Fluff and crumbs must be kept off the pleated fine filter in a robot vacuum's bin. The part sits directly in front of that filter, and the owner takes it out to rinse it.

Both share one rectangular seat, 104 x 45.4 mm, lined on all sides with foam 1.5 mm thick. The filter's frame, 102 x 43.4 mm, fills the seat to 2.4 mm below its mouth. In front of the mouth lies the open bin, with 25 mm free.

Air flows from the bin towards the filter. With everything clogged the fan can pull at most 2 kPa, which presses the part against the filter's frame with about 9 N. No dirt may slip round the edge. It gets dusty, wet and dropped in the sink, and 50,000 a year are needed for new machines alone.

Rinsing and dropping suggest polypropylene: it is tough, doesn't mind water and is cheap to mould.

The rim is 102 x 43.4 mm and 2.4 mm thick, just what the seat has left. It squeezes the foam by 0.5 mm on each side, a third of its thickness, which seals the edge and holds the screen without clips.

From the rim a basket with 1.4 mm walls stands forward, 9 mm deep in all. It projects 6.6 mm from the seat, so fingers can grip it. Its floor stays 7.8 mm away from the filter, so air can spread over all the pleats and not only those behind the slots.

The floor is 1.2 mm thick and has 66 slots of 1.7 x 18 mm, about 2,000 mm² of opening. They stand in three groups and two rows, and the broader bars between the groups stiffen it. The slots run straight through, so a plain two-part tool forms them.

CAD program (CadQuery, mm):

```python
"""Dust screen. The coarse filter: a shallow basket whose rim is pushed into the foam of the filters' seat; z runs forward from the fine filter's face, and y is the height above the room's floor."""

import cadquery as cq

DRAFT = 0.6
SIDES = (1, -1)  # upper and lower row of slots
FILTER_X = 52
FILTER_Z = (15.3, 60.7)
FILTER_GAP = 1

middle, depth = sum(FILTER_Z) / 2, 9


def filter_plan(inset, radius=0):
    plan = cq.Sketch().rect(2 * (FILTER_X - inset), FILTER_Z[1] - FILTER_Z[0] - 2 * inset)
    return plan.vertices().fillet(radius).reset() if radius else plan


def level(z):
    """A workplane at height z, centred on the filter."""
    return cq.Workplane("XY", origin=(0, middle, z))


base = level(0).placeSketch(filter_plan(FILTER_GAP, 0.6)).extrude(2.4)
rim = level(2.4).placeSketch(filter_plan(FILTER_GAP + 0.4, 0.6)).extrude(depth - 2.4, taper=DRAFT)
hollow = level(0).placeSketch(filter_plan(FILTER_GAP + 1.8)).extrude(depth - 1.2, taper=DRAFT)
slots = (
    level(depth - 2)
    .pushPoints([(33 * bay + 2.9 * k, row * 10) for bay in (-1, 0, 1) for k in range(-5, 6) for row in SIDES])
    .rect(1.7, 18)
    .extrude(2)
)

screen = base.union(rim).cut(hollow).cut(slots)

result = screen
```
